Under each end of a plastic tote goes one hook that carries half the load, up to 400 N when an overload is stopped. From the tote's middle, its end wall is at 219 mm. A ledge 220 mm wide juts from the wall as far as 235 mm, between ribs. The hook is fixed on top of a swinging steel bar, 25.4 mm wide, whose inner face is at 243.3 mm when shut. Two legs rise from the bar, 151 mm apart. Operators may be 40 mm off to either side. Indoor use, 80 pieces a year.

The sideways error limits the width: 220 − 2 × 40 = 140 mm. I make the blade 120 mm wide, so it still enters between the ribs at the worst offset. Its corners have an 8 mm radius, to slide past a rib rather than catch on it.

The tip stops at 221 mm. That is 2 mm short of the tote's wall and puts 14 mm of steel under the ledge. The blade stands 22.3 mm out from the bar, where it widens to a root of 140 mm. The root fits between the legs and lies 15.7 mm deep on the bar, for welding.

Laser-cut S235 plate, 4.76 mm thick, is enough. With 400 N at the very tip, bending is 400 × 22.3 / (120 × 4.76² / 6) = 20 MPa. Tumbling takes off the edges that would cut into the plastic, and zinc plating keeps rust off the tote.

CAD program (build123d, mm):

```python
"""Hook."""

from functools import cache
from build123d import *

T5 = 4.76
JAW_BAR = (31.75, 25.4)
JAW_Y = 256
HOOK, HOOK_ROOT, HOOK_TIP = (120, 38), 140, 221  # they find a ledge that stands 45 aside


def outline(*corners):
    """A polygon; a corner (x, y, r) is rounded."""
    with BuildSketch() as shape:
        with BuildLine():
            Polyline(*[corner[:2] for corner in corners], close=True)
        make_face()
        for x, y, r in (corner for corner in corners if len(corner) == 3):
            fillet(shape.vertices().sort_by_distance((x, y, 0))[0], r)
    face = shape.face()
    return face if face.normal_at().Z > 0 else -face


@cache
def make_hook():
    """Its root lies on the jaw's bar, between the legs.

    The tip lies on y = 0, which is 221 from the tote's middle; y runs outward, and the underside is z = 0.
    """
    tip, depth, root, blade = HOOK[0] / 2, HOOK[1], HOOK_ROOT / 2, JAW_Y - JAW_BAR[1] / 2 - HOOK_TIP
    with BuildPart() as hook:
        extrude(outline((-tip, 0, 8), (tip, 0, 8), (root, blade), (root, depth), (-root, depth), (-root, blade)), T5)
    return hook.part


result = make_hook()
```
